Datum: the bracket's front face and its centreline.
- Job: the top of a welded bracket that hangs a gripper under a robot's tool beam.
- Above it: a flat steel pad, 165 mm long from the datum and 150 mm wide, 15 mm thick, with ten M8 threads. Eight are 95 and 129 mm back, at 20 and 59 mm either side; two are 37 mm back, at 59 mm either side.
- Welded below: an upright, 15 mm thick and 124 mm wide, flush with the front; and two ribs, 10 mm thick, 41 mm either side, from 15 to 83 mm back.
- The casting twists the bracket about the beam with 45 N m, 135 in a hard stop.
- The bracket is taken off to change grippers.
- 1,000 a year.

The foot has to cover all ten threads and give the upright and ribs a base for their welds. I make it 147 × 144 mm, which keeps it 3 mm inside the pad's sides and leaves 13 mm or more from each screw's centre to the edge. The holes are 9 mm, so a bracket that warped a little in welding still goes on.

In a hard stop, 135 N m across the outer screw rows, 118 mm apart, is 1,144 N. It bends the plate between ribs and screws over 18 mm. Only one outer screw a side stands beside a rib, so I let it take the whole force, on a strip 36 mm wide; at 12 mm thick that is about 24 MPa, a tenth of what S235 yields at. The thickness is there to keep the foot flat under the welds. An M8 × 25 screw still gets 13 mm into the 15 mm pad.

S235 plate is cut by laser and drilled. The heads clear the ribs by 5 mm or more, so a socket key reaches every screw.

The model, in CadQuery:

```python
"""Bracket foot. x runs forward and y up: the front face is at x = 525, the top at y = -65, the centreline at z = 0."""

import cadquery as cq

CLEARANCE = {5: 5.5, 6: 6.6, 8: 9, 10: 11, 12: 13.5, 16: 17.5, 20: 24}

BEAM_H = 100
BEAM_PAD_T = 15
BRACKET_T = 12
BRACKET_X = (378, 525)
BRACKET_W = 144
BRACKET_BOLTS = [*((x, z) for x in (396, 430) for z in (-59, -20, 20, 59)), (488, -59), (488, 59)]

result = (
    cq.Workplane("XZ", origin=(0, -BEAM_H / 2 - BEAM_PAD_T, 0))
    .moveTo(sum(BRACKET_X) / 2, 0)
    .rect(BRACKET_X[1] - BRACKET_X[0], BRACKET_W)
    .extrude(BRACKET_T)
    .edges("|Y")
    .fillet(5)
    .pushPoints(BRACKET_BOLTS)
    .circle(CLEARANCE[8] / 2)
    .cutBlind(BRACKET_T)
)
```
